Design the holder for two charging pads in the nose of a mobile robot.
- Datum: the inner face of the 3 mm plastic nose cover, and the midpoint between the pads.
- Pads: copper, 32 x 27 x 12 mm, corners of 3 mm, one above the other, 49 mm apart. They stand 0.5 mm proud of the cover outside.
- Each pad's back has an M5 thread at its centre for a cable lug, with an 11 mm washer, and two M3 threads at (-10, 9.5) and (10, -9.5), as seen from outside the robot.
- Cover: M3 screws 30 mm each side of each pad's centre. They reach 7 mm behind the datum face.
- Both leads come from the same side.
- Duty: 20 A at up to 29 V; sprung station contacts press on the pads.
- 45 mm of room behind the cover. 400 a year.

The holder must insulate, stay firm if a pad gets warm, and hold M3 threads. Phenolic laminate does all three, and at 400 a year it is milled from plate without a mould.

The pads reach 8.5 mm behind the cover, so their pockets are that deep, with 0.2 mm of play all round. A floor of 3.5 mm takes the push of the station's contacts and makes the plate 12 mm thick. Two M3 screws through the floor hold each pad.

Current shouldn't pass through a stack of plastic and screws. From the back I mill a groove 12 mm wide and 4 mm deep to each pad's centre. It breaks through the floor, so the lug lies on the copper itself.

The plate is 76 x 86 mm, which leaves room for four M3 threads beside the pockets. Two of them lie over the grooves, where 8 mm of laminate remains. The cover's screws end 1 mm short of the groove, so longer ones must not be fitted.

The part in CadQuery (millimetres):

```python
"""Pad carrier. Two grooves in its back let the cable lugs lie on the copper itself.

The cover's inner face is z = 0, and z points outward. y is the height above the ground: the midpoint between the pads is at y = 115.5.
"""

import cadquery as cq

PAD_W = 32
PAD_H = 27
PAD_R = 3
PADS_Z = (91, 140)
PAD_SCREW_X = 30
CARRIER = (76, 86, 12)
CARRIER_POCKET = 8.5
PAD_PLAY = 0.2
LUG_WAY = (12, 4)
PAD_FIXINGS = [(-10, 9.5), (10, -9.5)]
CLEAR = {3: 3.4, 4: 4.5, 5: 5.5, 6: 6.6, 8: 9, 10: 11}  # ISO 273, medium
SIDES = (1, -1)

PAD_HOLES = [(s * PAD_SCREW_X, z) for s in SIDES for z in PADS_Z]
PAD_FIXING_HOLES = [(x, z + y) for z in PADS_Z for x, y in PAD_FIXINGS]

width, height, thick = CARRIER

pockets = (
    cq.Workplane("XY")
    .pushPoints([(0, z) for z in PADS_Z])
    .rect(PAD_W + 2 * PAD_PLAY, PAD_H + 2 * PAD_PLAY)
    .extrude(-CARRIER_POCKET)
    .edges("|Z")
    .fillet(PAD_R + PAD_PLAY)
)

lug_ways = (
    cq.Workplane("XY")
    .workplane(offset=-thick)
    .pushPoints([(-width / 2, z) for z in PADS_Z])
    .slot2D(width + LUG_WAY[0], LUG_WAY[0])
    .extrude(LUG_WAY[1])
)

carrier = (
    cq.Workplane("XY")
    .moveTo(0, sum(PADS_Z) / 2)
    .rect(width, height)
    .extrude(-thick)
    .cut(pockets)
    .cut(lug_ways)
    .pushPoints(PAD_FIXING_HOLES)
    .circle(CLEAR[3] / 2)
    .cutBlind(-thick)
    .pushPoints(PAD_HOLES)
    .circle(3 / 2)
    .cutBlind(-thick)
)

result = carrier
```
